Please design one housing that carries the end of every cross shaft in our robot. It holds a sealed 6002 bearing, 15 × 32 × 9 mm, in a 6 mm aluminium plate with a 38 mm hole. The plate's outer face is the datum.

- The bearing must end flush with that face, because a pulley, 38 mm across its flanges, runs right against it. The shaft's shoulder therefore lies 9 mm inside; only at one of a robot's eight housings does it lie 39 mm inside, behind another pulley.
- Inboard of the shoulder the shaft is up to 20 mm thick.
- Other turning parts begin 12.5 mm inside the datum. Around the axis, 35 mm of radius is free.
- At one position the hole is open upwards, as a slot 38 mm wide, since that shaft drops in with its housings on.

The worst radial load is 810 N. Indoor use, 32,000 a year.

A round part with a bearing seat is turned, here from 6061-T6. The spigot and the seat are cut in one chucking, so the shaft runs true to the plate's hole.

The housing goes in from the inside. Its 37.94 mm spigot fills the plate's 6 mm thickness, and a 62 mm flange, 6 mm thick, lies against the inner face. That makes 12 mm in all, 0.5 mm short of the turning parts. The seat is 31.99 mm across for a light press, and 9 mm deep, which brings the bearing flush. Behind it, a 28 mm bore leaves a 2 mm ledge for the outer ring and passes the 20 mm shaft. The load presses on the seat with only 810 / (32 × 9) = 2.8 MPa.

Two M5 threads sit 25 mm either side of the axis. Level with the shaft, they miss the slot above it, and they keep 3.5 mm of metal to the flange's edge. The screws come through the plate from outside, where their 9.5 mm button heads clear the pulley by 25 - 4.75 - 19 = 1.25 mm.

The model, in OpenSCAD:

```openscad
// Bearing housing.

$fn = 180;
eps = 0.01;

PLATE = 6;
HOUSING_HOLE = 38;
HOUSING_D = 62;
HOUSING_PCD = 50;
HOUSING_SEAT = 9;
HOUSING_OUTSIDE = [
    [HOUSING_HOLE / 2 - 0.53, 0],
    [HOUSING_HOLE / 2 - 0.03, -0.5],
    [HOUSING_HOLE / 2 - 0.03, -PLATE],
    [HOUSING_D / 2, -PLATE],
    [HOUSING_D / 2, -2 * PLATE]
];
HOUSING_BORE = [
    [14, -2 * PLATE],
    [14, -HOUSING_SEAT],
    [15.995, -HOUSING_SEAT],
    [15.995, -0.4],
    [16.4, 0]
];
HOUSING_SCREWS = [-HOUSING_PCD / 2, HOUSING_PCD / 2];

// Holes down through the whole height.
module holes(offsets, d) {
    for (x = offsets)
        translate([x, 0, -2 * PLATE - eps])
            cylinder(d = d, h = 2 * PLATE + 2 * eps);
}

difference() {
    rotate_extrude()
        polygon(concat(HOUSING_OUTSIDE, HOUSING_BORE));
    holes(HOUSING_SCREWS, 5);
}
```
